A cat toy car finds furniture by 940 nm infrared. Its emitters and receiver sit behind a dark window in the nose. Heights are from the body's seam, x from the rear axle, nose toward -x.

- Pass 940 nm and hide what lies behind.
- Lie flush in the shell's recess. The outer form has a radius of 22.3 mm about x = -31.5 at the centre, runs level behind that line, and falls away to the sides; the seat is 1.2 mm under it.
- The recess runs from height 2.2 over the nose to x = -25.6. It is 28.4 wide at the sill and widens upward by 1 degree a side, with corners of 5 at the sill and 7.5 at the rear.
- Stay on for good, using four vertical 1.7 mm holes at (-28.9, ±10.2) and (-38.3, ±5). Their lower faces are at heights 17.2 and 16.9.
- Withstand bumps into furniture.
- 200,000 a year.

Polycarbonate can be dyed to look black and still pass 940 nm, and it is tough enough for a nose that hits table legs. I mould it as one curved skin 1.2 mm thick, which fills the recess to the surface. A gap of 0.1 mm all round lets it drop in.

The four holes are vertical, so four 1.5 mm studs point straight down. The visor then goes on in one movement, and the mould opens in the same direction. Once it is seated, the stud ends are staked into heads 2.6 mm across and 0.7 mm high. Each head overlaps its 1.7 mm hole by 0.45 mm all round. The model shows the visor as moulded, before staking: a head already formed would be 0.9 mm too wide for its hole, and would lock in a mould that opens straight. So each stud runs on straight for 2.1 mm below its hole, to heights 15.1 and 14.8, which holds the 3.7 mm³ of a head. This needs no screws or glue, and nothing shows from outside. The price is that the visor can't be taken off again without cutting the heads.

The model, in build123d:

```python
"""Visor."""

import functools
from build123d import *

SEAM_Z = 23.3
NOSE_X, REAR_X = -31.5, -4.3
BODY_X, BODY_SPAN = (NOSE_X + REAR_X) / 2, REAR_X - NOSE_X
BODY_R, FLANK_R, FLANK_Y, CROWN_FULLNESS = 22.3, 12.6, 20.4, 2.25
GROUND_CLEARANCE, BELLY_EDGE_R = 3.5, 8  # the belly is flat
BELLY_Z = GROUND_CLEARANCE - SEAM_Z
VISOR_W, VISOR_T, VISOR_SILL_Z, VISOR_REAR_X = 28.8, 1.2, 2.2, -25.7
VISOR_SILL_R, VISOR_REAR_R, VISOR_PLAY = 5, 7.5, 0.1
STUD_D, STUD_HEAD_D, STUD_HEAD_H = 1.5, 2.6, 0.7  # heads as staked
STUD_SPARE = STUD_HEAD_H * (STUD_HEAD_D / STUD_D) ** 2  # the length of plain stud that holds a head's volume
STUDS = [(x, side * y, seat) for x, y, seat in ((-28.9, 10.2, 17.2), (-38.3, 5, 16.9)) for side in (-1, 1)]
BASE = (Align.CENTER, Align.CENTER, Align.MIN)


def level(z, way=1):
    """A sketch plane at height z that looks up or down."""
    return Plane((0, 0, z), (1, 0, 0), (0, 0, way))


def crown_points(inset):
    """The body's section from flank to flank as (y, radius): a full ellipse, or the curve that lies inset under it."""
    n = CROWN_FULLNESS
    half = FLANK_Y / (1 - (FLANK_R / BODY_R) ** n) ** (1 / n)
    points = []
    for y in (FLANK_Y * share for share in (0, 0.3, 0.57, 0.78, 0.91, 1)):
        r = BODY_R * (1 - (y / half) ** n) ** (1 / n)
        normal = Vector((y / half) ** (n - 1) / half, (r / BODY_R) ** (n - 1) / BODY_R).normalized()
        points.append((y - inset * normal.X, r - inset * normal.Y))
    return [(-y, r) for y, r in points[:0:-1]] + points


@functools.cache
def skin(inset=0.0):
    """The body's outer form, or the form that lies inset under it."""
    points = crown_points(inset)
    with BuildPart() as body:
        with BuildSketch(Plane.YZ.offset(NOSE_X)) as crown:
            with BuildLine():
                Spline(*points)
                Polyline(points[-1], (points[-1][0], 0), (points[0][0], 0), points[0])
            make_face()
        revolve(crown.sketch, Axis((NOSE_X, 0, 0), (0, -1, 0)), 180)
        extrude(crown.sketch, BODY_SPAN, dir=(1, 0, 0))
        add(body.part.rotate(Axis((BODY_X, 0, 0), (0, 1, 0)), 180))
        split(bisect_by=level(BELLY_Z + inset))
        fillet(body.faces().sort_by(Axis.Z)[0].edges(), BELLY_EDGE_R - inset)
    return body.part


@functools.cache
def visor_outline(more=0.0):
    """The block that bounds the visor: open to the front and the top, with draft."""
    with BuildPart() as block:
        with BuildSketch(level(BODY_R + 2, -1)):
            with Locations((VISOR_REAR_X + 0.1 + more, 0)):
                RectangleRounded(45, VISOR_W + 0.4 + 2 * more, VISOR_REAR_R + more, align=(Align.MAX, Align.CENTER))
        extrude(amount=BODY_R + 2 - VISOR_SILL_Z + more, taper=1)
        fillet(block.faces().sort_by(Axis.Z)[0].edges(), VISOR_SILL_R + more)
    return block.part


def visor_with_studs(ends):
    """The visor with four studs that reach down to these heights."""
    with BuildPart() as studs:
        for (x, y, _), end in zip(STUDS, ends):
            with Locations((x, y, end)):
                Cylinder(STUD_D / 2, 10, align=BASE)
        add(skin(VISOR_T / 2), mode=Mode.INTERSECT)
    with BuildPart() as visor:
        add(visor_outline(-VISOR_PLAY))
        add(skin(), mode=Mode.INTERSECT)
        add(skin(VISOR_T), mode=Mode.SUBTRACT)
        add(studs.part)
    return visor.part


result = visor_with_studs([seat - STUD_SPARE for _, _, seat in STUDS])  # as moulded: the heads are staked once it is seated
```
